A delivery robot's head is a folded hood with a screen in its front and one in its rear. Close its right end, and give the hood something to be screwed down by. It has to come off for service.

In mm, x from the middle (right is negative), y rearward, z from the floor:
- Hood: 1.2 sheet, ending at x −100. Its outside runs from (y 141, z 937) up to (177, 1048), across to (257, 1048) and down to (301, 937). The two upper bends have 4.8 inside radius.
- Head floor: a plate with its top at z 938. M3 screws come up through it at x −90.5, y 165 and 275.
- The screens' modules reach out to x −82.5.
- Top tray: it lies under the head floor as far back as y 216.5, with the top of its own floor at z 920.5. It can be unscrewed.

Staff press the touch panel, say 50 N. The outside is white and wiped nightly. Build rate: 300 a year.

The end plate fills the hood's trapezoid and stiffens it, and its foot takes the screws. I cut it from 1.2 mm DC01 like the hood, so both weld alike, and fold the foot inward on the brake.

The outline follows the hood's inside, with 4.8 mm radii at the upper corners. The plate's outer face is at x −99, 1 mm inside the hood's edge, which leaves a corner for the weld.

The foot is 15 mm wide and lies on the head floor at z 938. It ends at x −84, 1.5 mm short of the screens' modules. Two 4.2 mm holes take M3 clinch nuts, so the screws go in from below and none shows. The top tray has to come off first, as it leaves only 15.5 mm under the front screw's hole, too little for a key. They are 110 mm apart along the foot and hold the hood against a push on the panel.

The foot and its bend are as long as the plate's lower edge, 154.6 mm. The hood widens downward from there, so the foot drops in without catching on the sloping faces. A foot 2 mm shorter at front and rear would leave the end open at both lower corners, by a gap 2 to 3 mm wide and 2.9 mm high, where a wet cloth can press water into the head. At full length only a thin wedge is left at each corner, from nothing at the top of the bend to 0.9 mm at the front and 1.1 mm at the rear. The corner weld runs on down with filler and closes both wedges. It is ground flush there, outside and underneath, before the hood is painted.

The part in FreeCAD (millimetres):

```python
"""Right head side."""

import FreeCAD as App
import Part
from FreeCAD import Vector

SKIN = 1.2
PLATE = 2
SKIN_R = 1.2
TUBE_W = 30
CLINCH = {3: (4.2, 6.3, 1.5), 4: (5.4, 7.9, 2), 5: (6.4, 8.7, 2), 6: (8.7, 11, 4)}  # shank, body, height
BEAM_Z = 902
HEAD_W, HEAD_Y, HEAD_Z, HEAD_TOP, HEAD_R = 200, 217, 937, 1048, 6
HEAD_OUTLINE = [(301, HEAD_Z), (HEAD_Y + 40, HEAD_TOP), (HEAD_Y - 40, HEAD_TOP), (141, HEAD_Z)]
HEAD_SIDE_X = HEAD_W / 2 - 1
HEAD_FLANGE = 15
HEAD_SEAT = (70, 4)
HEAD_FLOOR_Z = BEAM_Z + TUBE_W + HEAD_SEAT[1]
HEAD_FLOOR_TOP = HEAD_FLOOR_Z + PLATE
HEAD_SCREW_X, HEAD_SCREW_YS = 90.5, (165, 275)


def beside(points, distance):
    """The parallel of a polyline, on its left."""
    ways = [Vector(b[0] - a[0], b[1] - a[1], 0).normalize() for a, b in zip(points, points[1:])]
    left = [Vector(-w.y, w.x, 0) for w in ways]
    mitres = [left[0], *((a + b) * (1 / (1 + a.dot(b))) for a, b in zip(left, left[1:])), left[-1]]
    return [(p[0] + distance * m.x, p[1] + distance * m.y) for p, m in zip(points, mitres)]


def prism(points, way):
    """A polygon extruded along a vector."""
    return Part.Face(Part.makePolygon(points + points[:1])).extrude(way)


def edges_along_y(shape, x, z):
    """The edges along y at a place in the section."""
    return [e for e in shape.Edges if abs(e.CenterOfMass.x - x) < 1e-3 and abs(e.CenterOfMass.z - z) < 1e-3]


def head_inside(z):
    """Rear and front of the hood's inside at a height."""
    rear, top_rear, top_front, front = beside(HEAD_OUTLINE, SKIN)
    return [a[0] + (b[0] - a[0]) * (z - a[1]) / (b[1] - a[1]) for a, b in ((rear, top_rear), (front, top_front))]


s = -1

neck = HEAD_FLOOR_TOP + SKIN + SKIN_R + 0.5
rear, front = head_inside(neck)
outline = [(rear, neck), *beside(HEAD_OUTLINE, SKIN)[1:3], (front, neck)]
side = prism([Vector(HEAD_SIDE_X, y, z) for y, z in outline], Vector(-SKIN, 0, 0))
top_corners = [e for e in side.Edges if abs(e.CenterOfMass.z - (HEAD_TOP - SKIN)) < 1e-3 and abs(e.Length - SKIN) < 1e-3]
side = side.makeFillet(HEAD_R - SKIN, top_corners)

# The foot is as long as the plate's lower edge; the corner weld fills the thin wedges between its ends and the hood
section = [
    (HEAD_SIDE_X - HEAD_FLANGE, HEAD_FLOOR_TOP),
    (HEAD_SIDE_X, HEAD_FLOOR_TOP),
    (HEAD_SIDE_X, neck),
    (HEAD_SIDE_X - SKIN, neck),
    (HEAD_SIDE_X - SKIN, HEAD_FLOOR_TOP + SKIN),
    (HEAD_SIDE_X - HEAD_FLANGE, HEAD_FLOOR_TOP + SKIN),
]
foot = prism([Vector(x, rear, z) for x, z in section], Vector(0, front - rear, 0))
foot = foot.makeFillet(SKIN_R + SKIN, edges_along_y(foot, HEAD_SIDE_X, HEAD_FLOOR_TOP))
foot = foot.makeFillet(SKIN_R, edges_along_y(foot, HEAD_SIDE_X - SKIN, HEAD_FLOOR_TOP + SKIN))
side = side.fuse(foot).removeSplitter()

for y in HEAD_SCREW_YS:
    side = side.cut(Part.makeCylinder(CLINCH[3][0] / 2, HEAD_FLANGE, Vector(HEAD_SCREW_X, y, neck), Vector(0, 0, -1)))
if s < 0:
    side = side.mirror(Vector(0, 0, 0), Vector(1, 0, 0))

result = side
Part.show(result)
```
